A crawler's idler rod is adjusted by a nut, and recoils against a spring. This part links the two: the nut pushes on its end, and the spring sits round it, held compressed on it at 3.45 kN. Distances run from the nut's face.

- Rod inside: M20 × 1.5 thread reaching at most 61 mm in, then a 17.7 mm tail that ends between 145 and 201 mm, depending on adjustment.
- Loose collar, 32.4 mm bore, 5 to 10 mm.
- Spring, 34 mm inside and 54 mm outside, 10 to 150 mm.
- Stainless seat with a 28 mm bore, 150 to 173 mm.
- Retaining nut M24 × 1.5, 12 mm high, against the seat from 173 mm.

It must slide 8 mm through the seat and then stop hard, with the spring at 4.5 kN. Gritty sludge, little grease. Sixty a year.

It slides on stainless steel inside and out with little grease, so it is turned from phosphor bronze.

The head is 38 mm wide and 5 mm thick. The loose collar spreads its push to the 54 mm spring, so the head need be no wider. Two 32 mm lands, each 20 mm long, centre the spring at its ends; between them the tube is waisted to 26 mm.

The second land ends at 142 mm, 8 mm before the seat, and its shoulder is the hard stop. A 27.8 mm neck runs on through the seat to 173 mm, where the retaining nut's thread begins after a relief.

The bore is 20.5 mm for 120 mm, which clears the rod's thread, and then 18 mm to guide its tail. Even at full take-up some 23 mm of tail stays guided. The weakest section is the thread relief, 21.7 over 18 mm: 3450 / 115 mm² = 30 MPa.

CAD program (FreeCAD, mm):

```python
"""Spring tube. Head for the tension nut, lands for the spring, a shoulder that ends the recoil, a neck that slides in the seat, and the retaining nut's thread."""

import FreeCAD as App
import Part
from FreeCAD import Vector

RIB_X = 137
RIB_T = 20
JACK_RELIEF_L = 3
COIL_FITTED = 140
RECOIL = 8  # then the tube's shoulder lands on the seat
SEAT_FLANGE_T = 3
SEAT_BORE = 28
SEAT_PLAY = 0.2
COIL_COLLAR_T = 5
SEAT_X = RIB_X - RIB_T / 2
COIL_X = SEAT_X - SEAT_FLANGE_T - COIL_FITTED
CORE_HEAD_D, CORE_HEAD_T, CORE_LAND_D, CORE_LAND_L, CORE_WAIST_D = 38, 5, 32, 20, 26  # the spring tube; its two lands centre the spring
CORE_BORE = 20.5
CORE_BORE_L = 120
CORE_GUIDE = 18
RETAINER, RETAINER_NUT, RETAINER_RELIEF_D, RETAINER_PROUD = (24, 1.5), (36, 12), 21.7, 2
CORE_X = COIL_X - COIL_COLLAR_T - CORE_HEAD_T
CORE_STOP, CORE_NECK = COIL_X + COIL_FITTED - RECOIL - CORE_X, SEAT_X + RIB_T - CORE_X
CORE_L = CORE_NECK + RETAINER_NUT[1] + RETAINER_PROUD
LEAD_IN = 0.5

head, land, waist, neck = CORE_HEAD_D / 2, CORE_LAND_D / 2, CORE_WAIST_D / 2, (SEAT_BORE - SEAT_PLAY) / 2
r, root, bore, guide = RETAINER[0] / 2, RETAINER_RELIEF_D / 2, CORE_BORE / 2, CORE_GUIDE / 2
first, second, relief = CORE_HEAD_T + CORE_LAND_L, CORE_STOP - CORE_LAND_L, CORE_NECK + JACK_RELIEF_L

# Half section as (radius, height), with the lead-in chamfers
profile = [
    (bore, LEAD_IN), (bore + LEAD_IN, 0),
    (head - LEAD_IN, 0), (head, LEAD_IN), (head, CORE_HEAD_T),
    (land, CORE_HEAD_T), (land, first),
    (waist, first), (waist, second),
    (land, second), (land, CORE_STOP - LEAD_IN), (land - LEAD_IN, CORE_STOP),
    (neck, CORE_STOP), (neck, CORE_NECK - LEAD_IN), (neck - LEAD_IN, CORE_NECK),
    (root, CORE_NECK), (root, relief),
    (r, relief), (r, CORE_L - 2 * LEAD_IN), (r - 2 * LEAD_IN, CORE_L),
    (guide, CORE_L), (guide, CORE_BORE_L + 0.6 * (bore - guide)), (bore, CORE_BORE_L),
]
points = [Vector(x, 0, z) for x, z in profile]
section = Part.Face(Part.makePolygon(points + points[:1]))
tube = section.revolve(Vector(0, 0, 0), Vector(0, 0, 1), 360)

result = tube
Part.show(result)
```
